Four bottles stand in the front of a bench analyzer, and this piece catches what drips from them and from the pumps on the wall behind, at least 0.2 L. Taking the wall's face and the side of a corner post as datum, in mm, the bottles are centred 79 out from the wall: two 92 square (1.1 kg each) at 60 and 155 along, two 60 square (0.3 kg each) at 234 and 297; drips fall from 13 out. There is room for 146 out from the wall and 384 along, on a flat metal floor, and the piece must come out to the front through a door opening that ends 346 along and has its sill 20 above the floor. It meets saline and detergent, and 500 are made a year.

A shallow open shape in modest numbers suits thermoforming, whose tool is cheap. Polypropylene stands up to saline and detergent, and the flat floor under the 2.4 mm sheet carries the 2.8 kg of bottles.

The tray is 134 x 332, which takes the row of bottles and reaches back under the first drips. At 18 high it stays hidden below the sill, and is lifted over it once the bottles are out. Inside it is 15.6 deep and holds about 0.64 L empty, or 0.3 L round the bottles. It will not hold a whole large bottle. Walls lean 8 degrees, with 16 mm corners and a 5 mm bottom radius, so the sheet draws evenly and releases from the tool.

The part in CadQuery (millimetres):

```python
"""Drip tray.

The origin is the middle of its underside, with x out from the wall, y along it from the post, and z up.
In the analyzer this point lies 72 out from the wall's face and 171 along from the post's side.
"""

import cadquery as cq

TRAY = (134, 332, 18)
TRAY_T = 2.4
TRAY_DRAFT = 8


def tray_body(size, inset):
    outline = (
        cq.Sketch()
        .rect(size[0] - 2 * inset, size[1] - 2 * inset)
        .vertices()
        .fillet(16 - inset)
    )
    return (
        cq.Workplane("XY")
        .workplane(offset=-size[2], invert=True)
        .placeSketch(outline)
        .extrude(size[2] - inset, taper=TRAY_DRAFT)
        .faces("<Z")
        .edges()
        .fillet(5 - inset)
    )


result = tray_body(TRAY, 0).cut(tray_body(TRAY, TRAY_T))
```
